The moving half of a trombone slide has two of these long tubes, which the player pushes back and forth over fixed inner ones. Each runs on a chromed band 13.62 mm in diameter and 90 mm long, through 570 mm of travel, with only a film of cream and water to seal the breath. From the tube's rear end as datum, a sleeve bored 14.39 mm covers the first 9 mm; at 665 mm the tube butts against a bend 14.29 mm outside, inside a common ferrule bored 14.39 mm. A cross brace's foot is centred at 30 mm, and one tube of each pair carries a lock catch from 17 to 20 mm. A snatch at full reach bends the tube with 1 N m where it leaves the band. It must be light, since the arm moves it all day. At two per instrument, 8,000 are needed a year.

The sleeve, ferrule and bend settle 14.29 mm outside, and the length is 665 mm. The wall is the real choice, because it sets both the weight and the running fit.

At 0.25 mm the bore is 13.79 mm, which leaves 0.17 mm of play on the chromed band: free to run, and narrow enough over 90 mm for the film to seal. The tube weighs pi x 14.04 x 0.25 x 665 mm³ of brass, about 63 g. The snatch gives 1,000 N mm / 38 mm³ = 26 MPa. The price of so thin a wall is that it dents easily.

It is cut from precision-drawn C260 tube, one section all along. To hold the play between 0.10 and 0.20 mm, the bore must be drawn or sorted to 13.72 to 13.82 mm.

The part in OpenSCAD (millimetres):

```openscad
// Outer tube.

$fn = 96;

TUBE_D = 14.29;  // 9/16 in tube: outer tubes and crook
OUTER_WALL = 0.25;
SLEEVE_LIP = 1;
CROOK_X = 730;
CROOK_LEG = 6.5;
FLOOR_X = 54;
FELT_L = 4;
FELT_DENT = 0.5;  // how far the rear sleeve sinks into the felt that stops the closed slide
SLEEVE_X = FLOOR_X + FELT_L - FELT_DENT;
OUTER_X = SLEEVE_X + SLEEVE_LIP;
OUTER_L = CROOK_X - CROOK_LEG - OUTER_X;
d = TUBE_D;
wall = OUTER_WALL;
length = OUTER_L;

linear_extrude(length)
    difference() {
        circle(d = d);
        circle(d = d - 2 * wall);
    }
```
